Upright frame member for a many-sided satellite body; eight a year, all interchangeable. Datum: the body's centre, seen square to the member's flat side.

- Skins lie on it at 278 mm, on a vertical face and on faces sloping 45 degrees above and below.
- End plates: inner faces at ±272 mm, with slots 10.2 mm wide and 2.5 mm deep, at full width from 103 mm off the axis out through the plate's edge; M4 screws 109 mm from the axis.
- Two 8 mm decks, centred at ±96 mm, edges at 258 mm, each held by an M4 screw from outside. The upper deck slides in and needs support from below.
- M3 panel screws at ±78 mm along each face.
- M4 fittings at 42, 60 and 109 mm up the vertical face. On the lower slope, measured up from its middle, M4 at −30 and −2 mm, and 3 mm pins at −41 and 8 mm.
- 3 mm rods cross it at 150 mm out, ±229 mm high.
- Load: 800 N along the body's axis.

The skins set the outside line and the decks the inside one, which leaves a band 20 mm deep. I mill it in one piece from 6061-T6 plate; joints at the bends would add error where the skins must lie flat.

Both faces are milled to 10 mm, so the ends fit the 10.2 mm slots whatever the plate's rolled thickness. Plates and decks hold the rib at its ends and near its bends. At its weakest section, through a deck screw's hole, 800 N on 5.5 × 15 mm is 10 MPa. Bending adds more. The load steps 159 mm outward over 178.5 mm of height, so the deck pulls with 710 N, 15 mm from where the band's middle lines meet: 10.7 N m at most. The notch shifts the section's middle by 2.5 mm, which makes another 2 N m. On a section modulus of 206 mm³ that is 62 MPa, so 72 MPa in all, against a yield strength of 240 MPa.

- A ledge reaching 15 mm inward carries the upper deck. Its edge is chamfered to lead the deck in, and a relief clears the deck's sharp corner.
- Notches 5 mm deep sink the deck screws' heads below the skin.
- Inside bends have 8 mm radii for the cutter.

Every rib gets all the holes, so any one fits any place.

The model, in CadQuery:

```python
"""Rib. Its faces are milled, so that its ends fit the seats of the end plates. Its ledge carries the upper deck."""

from math import cos, hypot, radians, sin, sqrt, tan
import cadquery as cq

HALF = 280
SKIN = 2
FRAME = HALF - SKIN
DOWEL_D, DOWEL_LENGTH = 3, 12  # the spring pins on the lower slope
RIB_T = 10
RIB_DEPTH = 20
RIB_FOOT_X, RIB_SCREW_X = 103, 109
RIB_NOTCH_W, RIB_NOTCH_DEPTH = 16, 5
LEDGE_REACH, LEDGE_H, LEDGE_RELIEF_R, LEDGE_LEAD_IN = 15, 12, 3.5, 1
RIB_SEAT = 2.5
DECK_T = 8
DECK_Z = 96
DECK_HALF = FRAME - RIB_DEPTH
DECK_FACE = DECK_Z - DECK_T / 2
PLATE_T = 8
PLATE_INNER = HALF - PLATE_T
ROD_HOLE = 3.3
ROD_V = 56
PANEL_SCREW_V = 78
STRIP_SCREW_Z = 109
CRADLE_V = 51
CRADLE_SCREW_PITCH = 18
FOOT_SCREWS_V = (-30, -2)
FOOT_DOWELS_V = (-41, 8)
PITCH = {2: 0.4, 3: 0.5, 4: 0.7, 5: 0.8, 6: 1, 8: 1.25}
CLEARANCE = {2: 2.4, 3: 3.4, 4: 4.5, 5: 5.5, 6: 6.6}


def polar(radius, angle):
    return radius * cos(radians(angle)), radius * sin(radians(angle))


def drill_point(d):
    return d / 2 / tan(radians(59))


def blind_hole(at, along, d, depth, pitch=0):
    """Cutter for a blind hole in the rib's mid plane; it ends in the drill's 118 degree point.

    Its depth is that of the full diameter, or of the thread."""
    core, end = (d - pitch) / 2, depth + 3 * pitch
    section = [(0, 0), (0, d / 2), (depth, d / 2)]
    if pitch:
        section += [(depth, core), (end, core)]
    section.append((end + drill_point(2 * core), 0))
    plane = cq.Plane(origin=at, xDir=along, normal=(0, 0, 1))
    return cq.Workplane(plane).polyline(section).close().revolve(360, (0, 0), (1, 0))


def tapped(at, along, m, depth):
    return blind_hole(at, along, m, depth, PITCH[m])


def dowel_hole(at, along, depth=DOWEL_LENGTH / 2 + 0.5):
    return blind_hole(at, along, DOWEL_D, depth)


def at_corners(*points):
    return lambda e: any(hypot(e.Center().x - x, e.Center().y - y) < 1e-3 for x, y in points)


def rib_face(elevation, v):
    """Mouth and direction of a hole in a rib's outer edge, v along the face of that elevation."""
    x, y = polar(1, elevation)
    return (x * FRAME - y * v, y * FRAME + x * v, 0), (-x, -y, 0)


RIB_END = PLATE_INNER + RIB_SEAT
CRADLE_SCREWS_V = [CRADLE_V + s * CRADLE_SCREW_PITCH / 2 for s in (-1, 1)]
RIB_HOLES = [
    *[tapped((RIB_SCREW_X, s * RIB_END, 0), (0, -s, 0), 4, 12) for s in (-1, 1)],
    *[tapped(*rib_face(e, s * PANEL_SCREW_V), 3, 7) for e in (-45, 0, 45) for s in (-1, 1)],
    *[tapped(*rib_face(-45, v), 4, 9.5) for v in FOOT_SCREWS_V],
    *[dowel_hole(*rib_face(-45, v)) for v in FOOT_DOWELS_V],
    *[tapped(*rib_face(0, v), 4, 9.5) for v in (*CRADLE_SCREWS_V, STRIP_SCREW_Z)],
]
deck_holes = (
    cq.Workplane("YZ", origin=(DECK_HALF, 0, 0))
    .pushPoints([(-DECK_Z, 0), (DECK_Z, 0)])
    .circle(CLEARANCE[4] / 2)
    .extrude(RIB_DEPTH - RIB_NOTCH_DEPTH)
)
rod_x, rod_y = (a + b for a, b in zip(polar(FRAME - RIB_DEPTH / 2, 45), polar(ROD_V, 135)))
rod_holes = (
    cq.Workplane("XY", origin=(0, 0, -RIB_T / 2))
    .pushPoints([(rod_x, -rod_y), (rod_x, rod_y)])
    .circle(ROD_HOLE / 2)
    .extrude(RIB_T)
)

outer, inner, foot = FRAME * sqrt(2), DECK_HALF * sqrt(2), PLATE_INNER - RIB_DEPTH
knee, ankle = (DECK_HALF, inner - DECK_HALF), (inner - foot, foot)
upper = [knee, ankle, (RIB_FOOT_X, foot), (RIB_FOOT_X, RIB_END), (outer - RIB_END, RIB_END), (FRAME, outer - FRAME)]
lower = [(x, -y) for x, y in reversed(upper)]
ledge_root = (DECK_HALF, DECK_FACE - LEDGE_H)
ledge_tip = (DECK_HALF - LEDGE_REACH, DECK_FACE)

# room for the deck screw's head
notch = (
    cq.Workplane("XY")
    .box(2 * RIB_NOTCH_DEPTH, RIB_NOTCH_W, RIB_T)
    .edges("|Z and <X")
    .fillet(3.5)
)

rib = (
    cq.Workplane("XY", origin=(0, 0, -RIB_T / 2))
    .moveTo(DECK_HALF - 2 * LEDGE_RELIEF_R, DECK_FACE)
    # room for the deck's sharp edge
    .threePointArc((DECK_HALF - LEDGE_RELIEF_R, DECK_FACE - LEDGE_RELIEF_R), (DECK_HALF, DECK_FACE))
    .polyline([*upper, *lower, ledge_root, (ledge_tip[0], ledge_root[1]), ledge_tip], includeCurrent=True)
    .close()
    .extrude(RIB_T)
    .edges("|Z")
    .filter(at_corners(*[(x, s * y) for x, y in (knee, ankle) for s in (-1, 1)]))
    .fillet(8)
    .edges("|Z")
    .filter(at_corners(ledge_root))
    .fillet(3.5)
    .edges("|Z")
    .filter(at_corners(ledge_tip))
    .chamfer(LEDGE_LEAD_IN)
    .cut(notch.translate((FRAME, DECK_Z, 0)))
    .cut(notch.translate((FRAME, -DECK_Z, 0)))
    .cut(deck_holes)
    .cut(rod_holes)
)
for hole in RIB_HOLES:
    rib = rib.cut(hole)

result = rib
```
